Air and signal lines leave a robot's wrist through an upright tube, in a conduit that a slit rubber bush holds. The conduit tugs at the bush with every move and would work it out; something must keep it down.

- The bush's flange is 46 mm across. Its top is level with the nut around it.
- The nut's top is flat and 78 mm across, with four M4 threads on a 64 mm circle, at 45° to its spanner holes. Those holes may be covered.
- The conduit is about 34 mm across and sways a little.
- M4 × 8 button-head screws are used, from above.
- It sits over open cartons, so it must not rust or shed paint.
- Needed: 800 a year.

The flange and the nut lie level, so a flat ring can hold one down by being screwed to the other. I cut it by laser from 2 mm stainless sheet, which needs no coating to stay clean above the goods.

The hole is the size that matters. It has to be smaller than the 46 mm flange and larger than the 34 mm conduit. At 40 mm it covers 3 mm of rubber all round and leaves 3 mm for the conduit to sway before it meets steel.

The outside is 78 mm, the same as the nut, so there is no ledge to snag a hose. Four 4.5 mm holes on the 64 mm circle take the screws, and with 2 mm of sheet each screw still has 6 mm in its thread. Tumbling rounds the edges, which matters most in the hole, where the conduit may rub.

CAD program (CadQuery, mm):

```python
"""Bush retainer."""

import cadquery as cq

CLEAR = {3: 3.4, 4: 4.5, 5: 5.5, 6: 6.6, 8: 9, 10: 11, 12: 13.5, 16: 17.5, 20: 22, 24: 30}

SHEET = 2

result = (
    cq.Workplane("XY")
    .circle(39)
    .circle(20)
    .extrude(SHEET)
    .cut(
        cq.Workplane("XY")
        .polarArray(32, 45, 360, 4)
        .circle(CLEAR[4] / 2)
        .extrude(SHEET)
    )
)
```
